This is the fixed part of a drone's outrunner motor: it holds the stator and both bearings, and bolts to an arm. All heights are from the arm's top face. Four M3 screws on a 16 mm circle stand 3 mm out of the arm. The stator has an 11 mm bore, is glued on and sits from z 7 to 14; its windings, outside a radius of 6.8 mm, hang down to z 5.4, and the turning bell's lower edge is at z 4.6, outside a radius of 13.3 mm. The bearings are 4 × 9 × 4 mm; the shaft needs the top of the upper one at z 14 and the underside of the lower one at z 3.6. The propeller pulls up with 15 N through the lower bearing, and torque peaks at 0.2 N m. It works in dusty air at 40 °C, and 8,000 are needed a year.

Both bearings and the stator must share one axis, so I turn the base from 7075 bar and then mill and tap its four feet.

A hollow column, just under 11 mm across, takes the stator. A 12.6 mm shoulder stops it at z 7. The bearing seats are bored 8.99 mm for a light press. Between them a neck of 7.8 mm leaves a ledge for each bearing: the lower one pushes up against its ledge with the 15 N of thrust, and the upper one rests on the other. The column's wall at the upper seat is 1 mm.

Four rounded feet reach out to a radius of 10.9 mm. They are 3.3 mm thick, which uses the full 3 mm of screw and stays 2.1 mm below the windings. The peak torque puts only 200 / (4 × 8) = 6 N on each screw. Below the lower seat the bore opens to 9.3 mm, so that the bearing slides freely until its last 4 mm.

The part in FreeCAD (millimetres):

```python
"""Motor base."""

import math
import FreeCAD as App
import Part
from FreeCAD import Vector

MOTOR_PCD = 16
BEARING_W = 4
LUG_D, LUG_T, BASE_HUB_D, BASE_SHOULDER_D, COLUMN_D, COLUMN_BORE, BEARING_SEAT, BASE_MOUTH = 5.8, 3.3, 14, 12.6, 11, 7.8, 8.99, 9.3
Z_STATOR = 7
STATOR_H = 7
Z_COLUMN = Z_STATOR + STATOR_H
Z_LOWER_BEARING, Z_UPPER_BEARING = 3.6, Z_COLUMN - BEARING_W


def turned(points, angle):
    c, s = math.cos(math.radians(angle)), math.sin(math.radians(angle))
    return [Vector(u * c - v * s, u * s + v * c, 0) for u, v in points]


MOTOR_SCREWS = [turned([(MOTOR_PCD / 2, 0)], 45 + 90 * k)[0] for k in range(4)]


def base_plan():
    hub, lug, r = BASE_HUB_D / 2, LUG_D / 2, 1.6
    # centre of the fillet between the hub and the side of a lug
    cv = lug + r
    cu = math.sqrt((hub + r) ** 2 - cv ** 2)
    on_hub = (cu * hub / (hub + r), cv * hub / (hub + r))
    middle = (math.atan2(cv, cu) + math.pi + 1.5 * math.pi) / 2
    on_fillet = (cu + r * math.cos(middle), cv + r * math.sin(middle))
    end = MOTOR_PCD / 2
    hub_middle = (hub * math.cos(math.pi / 4), hub * math.sin(math.pi / 4))
    next_lug = (on_hub[1], on_hub[0])

    edges = []
    for angle in (45, 135, 225, 315):
        p = turned([(on_hub[0], -on_hub[1]), (on_fillet[0], -on_fillet[1]), (cu, -lug),
                    (end, -lug), (end + lug, 0), (end, lug),
                    (cu, lug), on_fillet, on_hub, hub_middle, next_lug], angle)
        edges += [
            Part.Arc(p[0], p[1], p[2]).toShape(),
            Part.LineSegment(p[2], p[3]).toShape(),
            Part.Arc(p[3], p[4], p[5]).toShape(),
            Part.LineSegment(p[5], p[6]).toShape(),
            Part.Arc(p[6], p[7], p[8]).toShape(),
            Part.Arc(p[8], p[9], p[10]).toShape(),
        ]
    return Part.Face(Part.Wire(edges))


base = base_plan().extrude(Vector(0, 0, LUG_T))
shoulder = Part.makeCylinder(BASE_SHOULDER_D / 2, Z_STATOR)
column = Part.makeCylinder(COLUMN_D / 2 - 0.02, Z_COLUMN)
column = column.makeChamfer(0.3, [e for e in column.Edges if e.BoundBox.ZMin > Z_COLUMN - 0.01])
base = base.multiFuse([shoulder, column]).removeSplitter()

# two bearing seats with a shoulder between them
seat, mouth, neck, z_seat = BEARING_SEAT / 2, BASE_MOUTH / 2, COLUMN_BORE / 2, Z_LOWER_BEARING + BEARING_W
profile = [(0, 0), (mouth + 0.3, 0), (mouth, 0.3), (mouth, Z_LOWER_BEARING - 0.5), (seat, Z_LOWER_BEARING - 0.1), (seat, z_seat), (neck, z_seat),
           (neck, Z_UPPER_BEARING), (seat, Z_UPPER_BEARING), (seat, Z_COLUMN - 0.3), (seat + 0.2, Z_COLUMN), (0, Z_COLUMN), (0, 0)]
bore = Part.Face(Part.makePolygon([Vector(x, 0, z) for x, z in profile])).revolve(Vector(0, 0, 0), Vector(0, 0, 1), 360)

screws = [Part.makeCylinder(1.5, LUG_T, p) for p in MOTOR_SCREWS]
base = base.cut([bore] + screws).removeSplitter()

result = base
Part.show(result)
```
